This is the body of a toy clinical thermometer, the flat kind that a child tucks under a doll's arm. 10,000 a year.

It carries one other piece: a turned bulb, 8 mm across and 11 mm long, at the front end. Behind the bulb is a spigot 5.9 mm across and 8 mm long. The bulb is small enough to swallow, so it has to stay on under a 90 N pull.

The toy lies on a sloping shelf in a space 80 mm wide and 200 mm long, bulb included. It should be easy for a three-year-old to pick up, recognisable without any printing, and safe to fall on.

The bulb's joint decides the front end. An 8 mm deep, 6 mm socket gives 90/(π x 6 x 8) = 0.6 MPa in the glue. The nose is 12 mm wide and 12 mm thick, so 3 mm of wood surrounds the socket. Solid beech, with the grain along the body, gives the spigot long-grain walls.

From the nose the body widens over 35 mm to 26 mm, with a soft 120 mm blend. That taper is what makes it read as a thermometer, and the broad part is easy to grip. It is 115 mm long, or 126 mm with the bulb.

The tail has 12 mm corner radii and is almost a half circle. The nose's corners have 2 mm radii and all face edges 1 mm.

The body is routed and the socket drilled in a jig. It is painted white, with the socket left bare.

CAD program (CadQuery, mm):

```python
"""Thermometer."""

import cadquery as cq

T = 12
EDGE = 1
SOFT_EDGE = 2
SPIGOT_D = 6
SPIGOT_L = 8
THERMOMETER_W = 26
NOSE_W, NOSE_L, NOSE_BLEND = 12, 35, 120
THERMOMETER_L, TAIL_R = 115, 12


def board(profile, thickness, edge=EDGE):
    """Extrudes the sketch and rounds the edges of both faces."""
    return profile.extrude(thickness).faces("|Z").edges().fillet(edge)


outline = (
    cq.Sketch()
    .polygon([
        (-NOSE_W / 2, 0), (NOSE_W / 2, 0),
        (THERMOMETER_W / 2, NOSE_L), (THERMOMETER_W / 2, THERMOMETER_L),
        (-THERMOMETER_W / 2, THERMOMETER_L), (-THERMOMETER_W / 2, NOSE_L),
        (-NOSE_W / 2, 0),
    ])
    .vertices(">>Y[1]").fillet(NOSE_BLEND)
    .reset().vertices(">Y").fillet(TAIL_R)
    .reset().vertices("<Y").fillet(SOFT_EDGE)
    .reset()
)

body = board(cq.Workplane("XY").placeSketch(outline), T)
spigot = (
    cq.Workplane("XZ", origin=(0, 0, T / 2))
    .circle(SPIGOT_D / 2)
    .extrude(-SPIGOT_L)
)

result = body.cut(spigot)
```
